One shaft carries a 12 V motor's rotor and drives its worm wheel. Positions are from the wheel's axis, which crosses 30.5 mm away.
- Wheel: acetal, 64 right-hand teeth, axial pitch 2.52 mm, 14.5 degrees, 54.4 mm over the tips. The gaps are 0.59 mm wide at the 51.4 mm pitch circle.
- The wheel must not drive the shaft.
- Bushes: 6 mm bore at -25 to -19; 10 mm at 26 to 34; a self-aligning 6 mm one centred at 111.8. The shaft enters the first two wheel end first.
- End thrust: a hard disc at -26.1, on rubber that takes up the end play; a loose 3 mm ball centred at 115.1.
- Commutator (38.5 to 53.5) and core (62 to 102) have 8 mm bores and are pressed on from the rear.
- Thread thrust 120 N, shocks 310 N, both ways; 5,500 rpm.
- 15,000 a year.

A single start at 4.8 degrees lead should hold the wheel by friction. The gaps are narrow because the plastic teeth are thick, so the steel thread is only 0.51 mm thick at the pitch line, with 0.08 mm of backlash. It is 9.8 mm over the crests, so it passes the 10 mm bush. Contact can reach √(27.2² - 25.6²) = 9.2 mm each side; eight turns cover 10.1.

Diameters step down to the rear, so that the rotor parts slide on: 9.96 mm in the middle bush, 8.03 mm as a press seat, 5.96 mm at the back. The tip is 5.9 mm, with 0.1 mm of play. It only steadies the worm, because three close bushes would fight.

The tip ends in a flat of 1.6 mm, where thrust rubs at a small radius. At the rear the ball sits in a 60 degree centre hole, which also serves for turning.

C45 is turned from bar, induction hardened and ground, and the worm polished to spare the acetal.

The part in CadQuery (millimetres):

```python
"""Worm shaft."""

import math
import cadquery as cq

PRESS = 0.03
RUN = 0.04
LEAD_IN = 0.4
WALL = 2.2
WORM_OFFSET = 30.5
TUNNEL_END = -31.5
BIG_BUSH, SMALL_BUSH = (10, 14, 8), (6, 10, 6)  # ISO 2795 bore, outside and length
TIP_BUSH_X = -25
MID_BUSH_X = 26
BALL_D = 3
BUFFER_X = TUNNEL_END + WALL
BUFFER_SET = 2.6
THRUST_T = 0.61
WORM_MODULE, WHEEL_TEETH, WORM_LEAD_ANGLE, WORM_FLANK, WORM_BACKLASH = 0.8, 64, 4.8, 14.5, 0.08
WHEEL_SHIFT, WHEEL_EXTRA = 0.9, 0.3  # the acetal teeth are shifted out and made thick, and the steel thread is thinned to suit
WHEEL_MODULE = WORM_MODULE / math.cos(math.radians(WORM_LEAD_ANGLE))
WORM_PITCH = math.pi * WHEEL_MODULE
WHEEL_PITCH_R = WHEEL_MODULE * WHEEL_TEETH / 2
WORM_PITCH_R = WORM_OFFSET - WHEEL_PITCH_R
WORM_THREAD_T = WORM_PITCH / 2 - 2 * WHEEL_SHIFT * WHEEL_MODULE * math.tan(math.radians(WORM_FLANK)) - WHEEL_EXTRA - WORM_BACKLASH
WORM_D, WORM_ROOT_D, WORM_TURNS, WORM_NECK_D = 9.8, 6.2, 8, 6.1
WORM_PIP_D, WORM_CONE_L, WORM_CENTRE_D = 1.6, 0.8, 3.35  # the thrust ball sits on the cone of the centre hole
CAN_T = 1.52
CAN_END = 114
DOME_D = 12.4
DOME_END = 119
DOME_ROOT_R = 1.4
CORE_BORE = 8
REAR_BUSH, TIP_PLAY = (6, 11, 7), 0.1  # bore, sphere and length; the worm's tip is only steadied, so that three bushes don't fight
SEAT_R = DOME_ROOT_R + CAN_T  # the sphere seats on the mouth of the dome
REAR_BUSH_Z = CAN_END - CAN_T + SEAT_R - math.sqrt((REAR_BUSH[1] / 2 + SEAT_R) ** 2 - (DOME_D / 2 + DOME_ROOT_R) ** 2)
THRUST_PLATE_T = 0.91
THRUST_PLATE_Z = DOME_END - CAN_T - THRUST_PLATE_T
BALL_Z = THRUST_PLATE_Z - BALL_D / 2
WORM_SHAFT_Z = (BUFFER_X + BUFFER_SET + THRUST_T, BALL_Z - BALL_D + WORM_CENTRE_D / 2 / math.tan(math.radians(30)))


def polar(radius, angle):
    return radius * math.cos(math.radians(angle)), radius * math.sin(math.radians(angle))


def slope(angle):
    return math.tan(math.radians(angle))


def turned(*points):
    """A solid of revolution about z through points (radius, z)."""
    return cq.Workplane("XZ").polyline(points).close().revolve(360, (0, 0, 0), (0, 1, 0))


def helical(root_r, tip_r, pitch_r, thickness, flank, pitch, turns):
    """A right-hand thread along z, from 0; a crest lies on +x there. thickness is measured at pitch_r."""
    radii = [root_r + (tip_r - root_r) * k / 6 for k in range(7)]
    half = [180 * (thickness + 2 * (pitch_r - r) * slope(flank)) / pitch for r in radii]
    rising = [polar(r, -h) for r, h in zip(radii, half)]
    falling = [polar(r, h) for r, h in zip(radii, half)][::-1]
    turn = (
        cq.Workplane("XY")
        .moveTo(*rising[0])
        .spline(rising[1:], includeCurrent=True)
        .threePointArc(polar(tip_r, 0), falling[0])
        .spline(falling[1:], includeCurrent=True)
        .threePointArc(polar(root_r, 180), rising[0])
        .wire()
        .twistExtrude(pitch, 360, combine=False, clean=False)
    )
    bottom, top = turn.faces("<Z").val(), turn.faces(">Z").val()
    sides = turn.faces("not %PLANE").vals()
    flanks = [f.moved(cq.Location((0, 0, pitch * k))) for k in range(turns) for f in sides]
    shell = cq.Shell.makeShell([bottom, *flanks, top.moved(cq.Location((0, 0, pitch * (turns - 1))))])
    return cq.Workplane(obj=cq.Solid.makeSolid(shell).fix())


WORM_SPAN = (-WORM_TURNS * WORM_PITCH / 2, WORM_TURNS * WORM_PITCH / 2)
TIP_JOURNAL_END, MID_JOURNAL = TIP_BUSH_X + SMALL_BUSH[2] + 1.5, (MID_BUSH_X - BIG_BUSH[2], MID_BUSH_X + BIG_BUSH[2] + 1.5)
REAR_JOURNAL_START = REAR_BUSH_Z - REAR_BUSH[2] / 2 - 0.8

(first, last), (start, end), (mid_start, mid_end) = WORM_SHAFT_Z, WORM_SPAN, MID_JOURNAL
tip, pin, neck, mid, seat = (SMALL_BUSH[0] - TIP_PLAY) / 2, (REAR_BUSH[0] - RUN) / 2, WORM_NECK_D / 2, (BIG_BUSH[0] - RUN) / 2, (CORE_BORE + PRESS) / 2

worm = helical(WORM_ROOT_D / 2, WORM_D / 2, WORM_PITCH_R, WORM_THREAD_T, WORM_FLANK, WORM_PITCH, WORM_TURNS).translate((0, 0, start))
front = turned((0, first), (WORM_PIP_D / 2, first), (tip, first + WORM_CONE_L), (tip, TIP_JOURNAL_END), (neck, TIP_JOURNAL_END + 0.3), (neck, start), (0, start))
rear = turned((0, end), (neck, end), (neck, mid_start - mid + neck), (mid, mid_start), (mid, mid_end), (seat, mid_end + mid - seat), (seat, REAR_JOURNAL_START - seat + pin), (pin, REAR_JOURNAL_START),
              (pin, last - LEAD_IN), (pin - LEAD_IN, last), (WORM_CENTRE_D / 2, last), (0, last - WORM_CENTRE_D / 2 / slope(30)))

result = worm.union(front).union(rear)
```
